In a robot's gripper one part turns a screw's push into the swing of two fingers. The screw is M6 × 1 steel and turns in place. Two steel pinions, module 1 with 24 teeth and 12 mm wide, stand 19 mm to either side of its axis. Measured along the screw from the line through the pinions' centres, its thread runs from −14.5 to +19 mm, and the part travels from −0.8 to +4.8 mm. It slides in a chamber 43 mm high, centred on the screw, and must not turn with it. At the motor's limit the push is 1.5 kN. One is made a year, and it runs with little grease.

The part is nut and double rack in one, so its material has to run on steel: phosphor bronze, milled from bar.

The pinions' pitch radius is 12 mm, so the pitch lines lie 7 mm from the screw's axis. With full-depth teeth the block is 16 mm wide over the tips. 2.75 mm of metal is left between each root and the M6 thread.

It is 25 mm long. At both ends of travel it stays on the screw's thread, with 1.2 mm to spare at the rear. Over that length 1.5 kN presses the thread with about 7 MPa. Each side's teeth take 750 N, about 130 MPa at the root.

At 42.8 mm high it fills the chamber but for 0.2 mm, so floor and ceiling stop it from turning. The teeth run the full height, which lets the cutter pass straight through.

The model, in build123d:

```python
"""Rack."""

import math
from build123d import *

def both(size):
    return (-size, size)


JAW_ROOM = (71, 43)
FINGER_Y = 19
MODULE = 1
PINION_TEETH = 24
BACKLASH = 0.08
RACK_L = 25
LEAD_SCREW = 6
UP = (Align.CENTER, Align.CENTER, Align.MIN)
CUT = Mode.SUBTRACT
MIDDLE = ((0, 0),)


def disc(d, z0, z1, at=MIDDLE, on=Plane.XY, mode=Mode.ADD):
    with Locations(*[on.location * Pos(x, y, min(z0, z1)) for x, y in at]):
        Cylinder(d / 2, abs(z1 - z0), align=UP, mode=mode)


def block(length, width, z0, z1, at=MIDDLE, on=Plane.XY, mode=Mode.ADD):
    with Locations(*[on.location * Pos(x, y, min(z0, z1)) for x, y in at]):
        Box(length, width, abs(z1 - z0), align=UP, mode=mode)


def slab(sketch, z0, z1, on=Plane.XY, mode=Mode.ADD):
    extrude(on.offset(z0) * sketch, amount=z1 - z0, dir=on.z_dir, mode=mode)


def hole(d, z0, z1, at=MIDDLE, on=Plane.XY):
    disc(d, z0, z1, at, on, CUT)


def shape(corners):
    """A polygon of (x, y) or (x, y, corner radius)."""
    with BuildSketch() as sketch:
        Polygon(*[c[:2] for c in corners], align=None)
        for x, y, radius in [c for c in corners if len(c) > 2]:
            fillet(sketch.vertices().sort_by_distance((x, y, 0))[0], radius)
    return sketch.sketch


PINION_R = MODULE * PINION_TEETH / 2
RACK_HALF, RACK_TALL = FINGER_Y - PINION_R, JAW_ROOM[1] - 0.2  # pitch lines; it slides between the room's floor and ceiling

pitch, lean = math.pi * MODULE, math.tan(math.radians(20))
tip, root, gap = RACK_HALF + MODULE, RACK_HALF - 1.25 * MODULE, (pitch / 2 + BACKLASH) / 2
with BuildPart() as rack:
    block(RACK_L, 2 * tip, *both(RACK_TALL / 2))
    for side in both(1):
        for k in range(-4, 5):
            flank = [(gap + (y - RACK_HALF) * lean, side * y) for y in (root, tip + 1)]
            slab(shape([(k * pitch + x, y) for x, y in flank] + [(k * pitch - x, y) for x, y in flank[::-1]]), *both(RACK_TALL), mode=CUT)
    hole(LEAD_SCREW, *both(RACK_L), on=Plane.YZ)

result = rack.part
```
